Hull sections of an underwater vehicle meet end to end, and this ring centres and seals them. Fifty a year are needed. The datum is the joint's middle plane.

- The section ends stop 3 mm either side of the datum. Each has a 180 H7 bore, at least 21 mm deep from its end, and a rim 192 mm across. Chamfers narrow its end face to between 181.4 and 191 mm across.
- Two 175 x 3 O-rings seal each side at the dry joints.
- A 3 mm dowel, 93 mm from the axis at the top, passes through and locates both sections.
- An equipment tray is held by four M4 screws on the aft side, 70 mm out to either side and 21 mm above and below the axis. With its tube off, the heaviest tray puts 17 N m on the ring; its floor pushes at 63 mm below the axis.
- Cables pass through the middle.
- Outside pressure reaches 25 bar, in salt water.

Both spigots must share one axis, so both are turned in one chucking from heavy 6061-T6 tube. A second chucking only recesses the far side; then the ring is drilled and hard anodised against salt water and wear.

A collar 6 mm wide and 192 mm across fills the gap between the sections. At 25 bar they press on it with 2.5 x π x 90² = 64 kN, about 23 MPa on the contact face. The spigots are 179.9 mm across and reach 23 mm from the datum. Their grooves are 175 mm at the floor, which squeezes the 3 mm cord by 0.5 mm.

An 8 mm web stands in the middle with a 120 mm opening for cables. It carries the four M4 threads, and its lower part takes the push of the tray's floor. The upper two screws share 17 N m / 84 mm = 200 N. Recesses 164 mm across lighten both sides and leave 5.5 mm under the O-ring grooves. The dowel hole is reamed 0.03 mm under size for a press fit.

CAD program (CadQuery, mm):

```python
"""Joint ring."""

import cadquery as cq

HULL_R = 100
SKIN = 4
SEAT_R = HULL_R - SKIN
SEAL_R = 90  # seal bores 180 H7 for O-rings 175 x 3
SPIGOT_R = SEAL_R - 0.05
GLAND_R = 87.5
GLAND_W = 4.15
COLLAR = 3  # half the joint ring's collar
SPIGOT, GLANDS = 23, (6, 14)
RING_R, WEB_R, WEB = 82, 60, 4  # inside of a joint ring
DOWEL_R = 93
DOWEL_D = 3
EAR_SCREWS = (70, 21)
EAR_THREAD = 4


def corners(x, y):
    return [(-x, -y), (x, -y), (x, y), (-x, y)]


def mirrored(profile):
    return [(-x, r) for x, r in reversed(profile)]


def gland(x, width=GLAND_W, top=SPIGOT_R, floor=GLAND_R):
    return [(x, top), (x, floor), (x + width, floor), (x + width, top)]


SPIGOT_LEAD = [(SPIGOT - 2, SPIGOT_R), (SPIGOT, SPIGOT_R - 0.7)]
RING_SIDE = [(COLLAR, SEAT_R), (COLLAR, SPIGOT_R), *(p for x in GLANDS for p in gland(x)), *SPIGOT_LEAD]
RING_OUTSIDE = [*mirrored(RING_SIDE), *RING_SIDE]


def recess(mouth, floor, r, inner):
    way = 1 if floor > mouth else -1
    return [(mouth, r + 0.5), (mouth + 0.5 * way, r), (floor, r), (floor, inner)]


TRAY_SEATS = corners(*EAR_SCREWS)


def make_joint_ring():
    inside = recess(SPIGOT, WEB, RING_R, WEB_R)
    ring = (
        cq.Workplane("XY")
        .polyline([*RING_OUTSIDE, *inside, *mirrored(inside)])
        .close()
        .revolve(360, (0, 0, 0), (1, 0, 0))
    )
    # reamed dowel hole through the collar
    dowel = (
        cq.Workplane("YZ")
        .center(0, DOWEL_R)
        .circle((DOWEL_D - 0.03) / 2)
        .extrude(COLLAR + 1, both=True)
    )
    # tapped holes through the web
    screws = (
        cq.Workplane("YZ")
        .pushPoints(TRAY_SEATS)
        .circle(EAR_THREAD / 2)
        .extrude(WEB + 1, both=True)
    )
    return ring.cut(dowel).cut(screws)


result = make_joint_ring()
```
